We need an anchor for the top eye of a small gas traction spring. The spring lifts a sliding steel blade, and the anchor sits on the blade's guide.

Datum is the guide's outer face. The guide is steel, 14 mm thick at this spot, with a 10.2 mm through hole; the blade slides directly behind, so nothing may come through. The spring's eye is 6 mm thick and 16 mm across, with a 6.2 mm hole. Its middle must stand 15 mm off the datum so that the spring runs parallel to the blade.

The spring pulls with up to 180 N along the face. It gets replaced in service, from outside, without disturbing the anchor. Road spray reaches it. 320 a year.

The eye's near side lies 12 mm off the guide, so the pin has a 14 mm body exactly 12 mm long for the eye to seat on. Behind it a 10 mm spigot, 11 mm long, locates in the guide's hole and ends 3 mm short of the guide's inner face.

The spring has to come off while the anchor stays. So the pin is welded to the guide round its shoulder, and its outer end is tapped M6, 12 mm deep, for a screw through the eye.

The pull acts 15 mm out: 180 x 15 = 2,700 N mm. At the shoulder a 10 mm section with a 6 mm hole has a modulus of 85 mm³, so the stress is about 32 MPa. S235 is enough and welds easily. The shape is round throughout and is turned from bar, with small chamfers at both ends.

The part in CadQuery (millimetres):

```python
"""Upper pin."""

import math
import cadquery as cq


def tan(a):
    return math.tan(math.radians(a))


GUIDE_T = 30
SPRING_X = 45
SPRING_EYE_T = 6


def blind(d, pitch, depth, z):
    """A blind tapped hole down from height z: the thread, and under it the tapping drill with its point."""
    core = d - pitch
    outline = [(0, 0), (d / 2, 0), (d / 2, depth), (core / 2, depth), (core / 2, depth + d / 2), (0, depth + d / 2 + core / 2 / tan(59))]
    return lathe([(r, z - h) for r, h in outline])


def lathe(outline):
    """A solid of revolution about z from corners (radius, z)."""
    return cq.Workplane("XZ").polyline(outline).close().revolve(360, (0, 0), (0, 1))


PIN_THREAD = 12


def pin_outline(seat):
    """A spring's anchor, z = 0 on the face that it is welded to; the spring's eye is screwed to its end."""
    end = SPRING_X - SPRING_EYE_T / 2 - seat
    return [(0, -11), (4.5, -11), (5, -10.5), (5, 0), (7, 0), (7, end - 0.5), (6.5, end), (0, end)]


outline = pin_outline(GUIDE_T)

result = lathe(outline).cut(blind(6, 1, PIN_THREAD, outline[-1][1]))
```
